A 145 kg floor-cleaning robot carries its front caster under a flat steel nose plate, which must not bend when the caster hits a sill. One stiffener is wanted for each side of the caster. Datum: the floor under the swivel axis.

- Nose plate: 4 mm mild steel, up to 486 wide, underside 72 above the floor. It bends upward from 126 behind the axis.
- Two gussets on top of the plate reach from that bend forward to 48 behind the axis.
- Caster mounting plate: reaches 59 to each side. The turning wheels sweep a radius of 51.
- A welded bow closes the front, 45 ahead of the axis.
- Nothing may hang lower than the cover's edge, 45 above the floor.
- Load: 1,000 N upward at the axis in a sill blow, shared by the two stiffeners.
- Wet floor, detergent splashes.
- 600 a year.

The plate alone is weak where the caster pulls, because the gussets stop 48 mm behind the axis. A rib on edge below it is the cheapest cure. I laser-cut it from 4 mm S235, the plate's own steel, so that it welds easily and is powder-coated with the weldment.

It is 24 mm deep and so ends 48 mm above the floor. Two such ribs have a second moment of 9,200 mm⁴ against 2,600 for the plate. At the rear end of the full depth, 90 mm behind the axis, each takes 500 × 90 = 45 N m. Over 384 mm³ that is 117 MPa, half of yield, without counting the plate or the gussets. Behind that the rib can taper, because the gussets take over.

Both ends taper to 8 mm. The front slope, about 25°, and the 20 mm radii let a sill slide under instead of catching. The rib runs from 44 mm ahead of the axis to 125 mm behind it, so it stays on the flat and clear of the bow.

The part in CadQuery (millimetres):

```python
"""Nose rib. Under the nose, at each side of the caster, it takes the blow of a sill.
Drawn in side view: x runs to the rear, with the caster's swivel axis at x = -330, and y runs up from the floor."""

import cadquery as cq

PLATE = 4
NOSE_Y = -195
NOSE_Z = 76

top, rear = NOSE_Z - PLATE, NOSE_Y - 10

result = (
    cq.Workplane("XY")
    .polyline([(-374, top), (-374, top - 8), (-340, top - 24), (-240, top - 24), (rear, top - 8), (rear, top)])
    .close()
    .extrude(PLATE)
    .edges("|Z")
    .edges("<Y")
    .fillet(20)
)
```
